- Joins a robot's upper-arm tube to the housing of its elbow joint.
- Datum: the housing's port face, z toward the tube. Angles run about z, from the tube's pin at 0°.
- Port: 106 mm H7 bore, 15 mm deep to a ledge. Twelve M4 screws come in radially at z = −7.5, at even steps of 30° from 15°, except that the first stands 5° out of step, at 20°.
- Tube: aluminium, 120 mm outside, with a seat of 113 mm bore and 40 mm depth. Its end lies at z = 5. It is to be fixed for good, and a 4 × 8 mm pin at z = 25 sets its angle.
- Power cores, bus and an air line pass through the middle.
- Worst loads: the elbow's peak torque of 200 N m, as bending, and with the upper arm upright the base joint's peak torque of 430 N m, as torsion.
- Runs indoors, inside a closed arm.
- 300 a year.

One side must come apart for service and the other never does, so this is a spigot at one end and a bonded skirt at the other. Everything except threads and pin hole is round: I turn it from 6061-T6, the same kind of metal as the tube.

The spigot is 105.98 mm across and stops on the port's ledge. Its shoulder stays 0.2 mm off the port's face, so only one face locates it. With an 88 mm bore its wall is 9 mm, more than two diameters of M4 thread. Torsion puts 430,000 / 53 / 12 = 676 N across each screw, and bending up to 2 × 200,000 / 53 / 12 = 629 N, along the tube. Together they reach √(676² + 629²) = 923 N, or 105 MPa on its 8.8 mm², which a steel screw carries easily.

The skirt is 112.9 mm across, which leaves 0.05 mm all round for adhesive over 39 mm of length. Bending loads that bond with 200,000 / (π × 56.45² × 39) = 0.51 MPa, and torsion with 430,000 / (2π × 56.45² × 39) = 0.55 MPa. They act at right angles, so together they reach √(0.51² + 0.55²) = 0.75 MPa, far below what a structural adhesive carries. Inside, the skirt is bored to 106 mm to save weight. The pin's hole is 3.98 mm, so the pin presses in and holds the angle while the adhesive sets.

The model, in FreeCAD:

```python
"""Arm collar."""

import FreeCAD as App
import Part
from FreeCAD import Vector

PIN_PRESS = 0.02  # off the reamed hole of a dowel pin
BOND = 0.1  # off the shaft of a bonded seat
LEAD_IN = 0.5
PORT_BORE, PORT_PLAY, PORT_DEPTH, PORT_SCREW, PORT_COUNT = 106, 0.02, 15, 4, 12
PORT_KEY = 5  # one screw of each port stands so many degrees out of step, so that a link goes on one way only
TUBE_D, TUBE_SEAT, TUBE_LAP, TUBE_PIN_ANGLE = 120, 113, 40, 0
LAP_PIN_D, LAP_PIN_LENGTH = 4, 8  # flush through each bonded lap; it sets the axes at the two ends of a link to each other
COLLAR_LENGTH, COLLAR_BORE = 5, 88


def spread(count, first=None):
    """Even angles round a circle; they straddle the x axis unless the first is given."""
    return [(180 / count if first is None else first) + 360 * k / count for k in range(count)]


def radial(diameter, angles, z=0):
    """Places on a cylinder, with their z pointing outward."""
    outward = App.Placement(Vector(diameter / 2, 0, z), App.Rotation(Vector(0, 1, 0), 90))
    return [App.Placement(Vector(0, 0, 0), App.Rotation(Vector(0, 0, 1), a)) * outward for a in angles]


def profile(*corners):
    """The half section of a round piece from (diameter, z) corners; a third number chamfers that corner."""
    points = [Vector(c[0] / 2, 0, c[1]) for c in corners]
    outline = []
    for k, corner in enumerate(corners):
        here, sides = points[k], (points[k - 1], points[(k + 1) % len(points)])
        if len(corner) > 2:
            outline += [here + (side - here).normalize() * corner[2] for side in sides]
        else:
            outline.append(here)
    return Part.Face(Part.makePolygon(outline + [outline[0]]))


def drill(shape, places, diameter, depth):
    hole = Part.makeCylinder(diameter / 2, depth, Vector(0, 0, -depth))
    return shape.cut([hole.transformed(place.toMatrix()) for place in places])


def port_angles(count):
    first, *others = spread(count)
    return [first + PORT_KEY, *others]


lap, end = TUBE_SEAT - BOND, COLLAR_LENGTH + TUBE_LAP - 1
spigot = PORT_BORE - PORT_PLAY
section = profile((COLLAR_BORE, -PORT_DEPTH, LEAD_IN), (spigot, -PORT_DEPTH, LEAD_IN), (spigot, 0.2), (TUBE_D, 0.2),
                  (TUBE_D, COLLAR_LENGTH), (lap, COLLAR_LENGTH), (lap, end, 1), (TUBE_SEAT - 7, end, LEAD_IN),
                  (TUBE_SEAT - 7, COLLAR_LENGTH + 2), (COLLAR_BORE, COLLAR_LENGTH + 2))
part = section.revolve(Vector(0, 0, 0), Vector(0, 0, 1), 360)

# The radial threads of the spigot, through to its inside, plain at their major diameter
part = drill(part, radial(PORT_BORE, port_angles(PORT_COUNT), -PORT_DEPTH / 2), PORT_SCREW, (PORT_BORE - COLLAR_BORE) / 2 + 0.5)

# The pin seat in the lap
part = drill(part, radial(TUBE_D, [TUBE_PIN_ANGLE], COLLAR_LENGTH + TUBE_LAP / 2), LAP_PIN_D - PIN_PRESS, LAP_PIN_LENGTH + 1)

result = part
Part.show(result)
```
